- Joins a toy drone's leg to the skid it stands on.
- Datum: the point where the two tube axes meet. Skid along x, leg up z.
- Skid: 8 mm round tube, 0.4 mm wall, runs straight through. A 1.9 mm cross hole along y lies at x = 0.
- Leg: the same tube, lower end at z = 5.5, cross hole along y at z = 15.
- Both tubes must sit without rattle although their diameter varies slightly, and must not turn or pull out.
- Foam bumpers on the skid begin 68 mm either side of the middle.
- Hard landing: 31 N from the skid, 26° off the leg's axis towards y.
- Wet grass, grit, sunlight.
- 60,000 a year.

Two tubes cross here, so the piece is a barrel for the skid with a stem for the leg, moulded in ABS and painted, because bare ABS turns brittle in sunlight. The mould parts through both axes, and three slides core the three socket mouths.

The barrel is 12 mm across and 28 mm long. The stem is 11.6 mm across and reaches z = 21, which gives the leg 15.5 mm of socket. Curved webs, 2.4 mm thick, brace the stem against the barrel when one end of the skid lands first.

Drafted bores alone would leave the tubes loose. Six straight ribs, 0.9 mm wide, close each socket to 7.92 mm and crush as the 8 mm tube goes in. That takes up the tube's tolerance.

Two bosses on the -y side hold 1.7 mm screws that enter the tubes' cross holes, so neither tube can turn or slide out.

The part in CadQuery (millimetres):

```python
"""Tee."""

import math
import cadquery as cq

PLAY = 0.15  # between a tube and its bore at the narrow end, clear of the ribs
SMALL_PILOT = 1.3
BOSS = 4.4
TUBE_D = 8
LEG_START = 5.5
TEE_D, TEE_LENGTH, TEE_STEM, TEE_WEB = 12, 28, 21, 2.4
TEE_SCREW_Z, TEE_SEAT = 15, 7.4  # the leg's screw, and how far out on the -y side both heads sit
CRUSH_RIBS, CRUSH_RIB, CRUSH, CRUSH_LEAD = 6, 0.9, 0.08, 1.5  # in each tube's socket: count, width, interference, lead-in


def lean(height, draft):
    return abs(height) * math.tan(math.radians(draft))


def post(d, root, tip, draft):
    """A boss, or the hole of a core pin, along z: d across at its tip, wider at its root."""
    cone = cq.Solid.makeCone(
        d / 2 + lean(tip - root, draft), d / 2, abs(tip - root), cq.Vector(0, 0, root), cq.Vector(0, 0, tip - root)
    )
    return cq.Workplane(obj=cone)


def tube_socket(mouth, end, play=PLAY):
    """A drafted bore along z whose straight ribs grip the tube."""
    grip, out, way = (TUBE_D - CRUSH) / 2, TUBE_D / 2 + 0.5, math.copysign(1, end - mouth)
    outline = [(out, mouth), (grip, mouth + way * CRUSH_LEAD), (grip, end), (out, end)]
    rib = cq.Workplane("XZ").polyline(outline).close().extrude(CRUSH_RIB / 2, both=True)
    socket = post(TUBE_D + play, mouth, end, 0.55)
    for k in range(CRUSH_RIBS):
        socket = socket.cut(rib.rotate((0, 0, 0), (0, 0, 1), k * 360 / CRUSH_RIBS))
    return socket


def tee_bores():
    """The leg's socket, and the two halves of the skid's."""
    return [
        tube_socket(TEE_STEM, LEG_START),
        tube_socket(TEE_LENGTH / 2, -2.5).rotate((0, 0, 0), (0, 1, 0), 90),
        tube_socket(TEE_LENGTH / 2, 2.5, play=PLAY + 0.04).rotate((0, 0, 0), (0, 1, 0), -90),
    ]


# curved webs from the stem to the barrel's ends
webs = (
    cq.Workplane("XZ")
    .moveTo(TEE_D / 2 - 0.5, TEE_STEM - 1)
    .lineTo(0, TEE_STEM - 1)
    .lineTo(0, 5)
    .lineTo(TEE_LENGTH / 2 - 0.5, 5)
    .lineTo(TEE_LENGTH / 2 - 0.5, TEE_D / 2)
    .radiusArc((TEE_D / 2 - 0.5, TEE_STEM - 1), 18)
    .close()
    .extrude(TEE_WEB / 2, both=True)
    .mirror("YZ", union=True)
)

tee = (
    cq.Workplane("YZ")
    .circle(TEE_D / 2)
    .extrude(TEE_LENGTH / 2, both=True)
    .union(cq.Workplane("XY").circle((TEE_D - 0.4) / 2).extrude(TEE_STEM))
    .union(webs)
)

boss = post(BOSS, 0, TEE_SEAT, 2).rotate((0, 0, 0), (1, 0, 0), 90)
for z in (0, TEE_SCREW_Z):
    tee = tee.union(boss.translate((0, 0, z)))

for bore in tee_bores():
    tee = tee.cut(bore)

pilots = cq.Workplane("XZ").pushPoints([(0, 0), (0, TEE_SCREW_Z)]).circle(SMALL_PILOT / 2).extrude(TEE_SEAT)

result = tee.cut(pilots)
```
